Two slim struts brace a helicopter's tail boom, and each end of a strut needs a fitting that joins its tube, 10 mm outside and 541 mm long, to an M4 screw through a flat metal face. The two screws of a strut are 582 mm apart, and the tube runs at 4.9° to both faces, which are parallel. At the frame, the face ends 9 mm behind the screw in an upright edge, and the strut climbs at 9.9° as it runs back across it; at the boom, the face is an ear 12 mm wide with the screw in its middle. Side thrust from the tail rotor puts up to 400 N of push or pull into a strut, outdoors and with engine vibration. That makes 400 fittings a year.

A straight fitting would bend by 4.9° each time its screw was tightened. I build the angle in: a 4 mm tongue is set over by 4.9° from the socket, to lie flat on its face while the tube stays straight. The same piece fits both ends of both struts.

It is milled from 6061, 14 mm wide. The thick body begins 13 to 18 mm from the screw, and on the frame's side the radius at its root starts at 11.1 mm. As the strut climbs, the frame's edge crosses the tongue aslant, 7.9 to 10.4 mm from the screw, so the radius clears it by just over 0.7 mm. With a body that began at 11 mm, the radius would start at 9.5 mm and foul the edge by 0.1 mm at one corner, and the tongue couldn't lie quite flat.

The tube is bonded into a 10.1 mm socket, 16 mm deep, which starts 20 mm from the screw. The bond carries 400 / (π × 10 × 16) = 0.8 MPa. At the 4.5 mm screw hole the tongue sees 400 / ((14 − 4.5) × 4) = 11 MPa. Both are low, which suits a joint that is shaken all day. Radii ease the step from tongue to body.

CAD program (build123d, mm):

```python
"""Strut eye."""

import math
from functools import cache
from build123d import *

HALF, PLATE_T = 55, 3  # inner half width
OUTSIDE = HALF + PLATE_T
PACK_BARS = [(-219, 291), (-159, 291)]
BOOM_Z = 424
EAR = 8
PINCH_DROP = 33
ANTENNA_Y = -790
STRUT_D, EYE_T, EYE_NECK, EYE_LONG = 10, 4, 14, 36
X = Vector(1, 0, 0)
Z = Vector(0, 0, 1)
UP = (Align.CENTER, Align.CENTER, Align.MIN)


def at(point, z=Z, x=None):
    return Plane(point, x_dir=x, z_dir=z).location


def spot(place, *point):
    return (place * Pos(*point)).position


def polar(r, angle):
    return r * math.cos(math.radians(angle)), r * math.sin(math.radians(angle))


def rounded_line(points, radii, closed=False):
    """Straights through the points, with an arc at each corner that has a radius."""
    points, stops = [Vector(p) for p in points], []
    for k, (p, r) in enumerate(zip(points, radii)):
        if not r:
            stops.append((p,))
            continue
        a, b = (points[k - 1] - p).normalized(), (points[(k + 1) % len(points)] - p).normalized()
        half = math.acos(a.dot(b)) / 2
        stops.append((p + a * r / math.tan(half), p + (a + b).normalized() * (r / math.sin(half) - r), p + b * r / math.tan(half)))
    edges = []
    for here, after in zip(stops, stops[1:] + stops[:closed]):
        if len(here) == 3:
            edges.append(Edge.make_three_point_arc(*here))
        if (after[0] - here[-1]).length > 1e-6:
            edges.append(Edge.make_line(here[-1], after[0]))
    return Wire(edges)


def outline(points, plane=Plane.XY):
    """A sketch through corners (u, v) or (u, v, radius)."""
    return plane * Face(rounded_line([p[:2] for p in points], [p[2] if len(p) > 2 else 0 for p in points], True))


def boss(d, points, way, length, mode=Mode.ADD):
    with Locations(*[at(p, way) for p in points]):
        Cylinder(d / 2, length, align=UP, mode=mode)


def holes(d, points, way, depth):
    boss(d, points, way, depth, Mode.SUBTRACT)


STRUT_FRONT, STRUT_REAR = Vector(OUTSIDE + EYE_T / 2, *PACK_BARS[0]), Vector(EAR + EYE_T / 2, ANTENNA_Y, BOOM_Z - PINCH_DROP)
STRUT_RUN = Vector(0, STRUT_REAR.Y - STRUT_FRONT.Y, STRUT_REAR.Z - STRUT_FRONT.Z)
STRUT_TOE = math.degrees(math.atan2(STRUT_FRONT.X - STRUT_REAR.X, STRUT_RUN.length))
STRUT_FLOOR = EYE_NECK + 6


@cache
def make_strut_eye():
    """The socket runs along X; the tongue is set over so that it lies flat on the frame, and reaches past the frame's slanting edge."""
    tongue = [tuple(spot(Rot(0, 0, STRUT_TOE), x, y))[:2] for x, y in ((EYE_NECK - 1, EYE_T / 2), (-6, EYE_T / 2), (-6, -EYE_T / 2), (EYE_NECK - 1, -EYE_T / 2))]
    with BuildPart() as eye:
        extrude(outline([(*tongue[0], 3.5), tongue[1], tongue[2], (*tongue[3], 3.5), (EYE_NECK + 4, -7, 2), (EYE_LONG, -7), (EYE_LONG, 7), (EYE_NECK + 4, 7, 2)]), 7, both=True)
        holes(STRUT_D + 0.1, [(STRUT_FLOOR, 0, 0)], X, EYE_LONG)
        holes(4.5, [polar(-5, STRUT_TOE + 90)], Vector(polar(1, STRUT_TOE + 90)), 10)
    return eye.part


result = make_strut_eye()
```
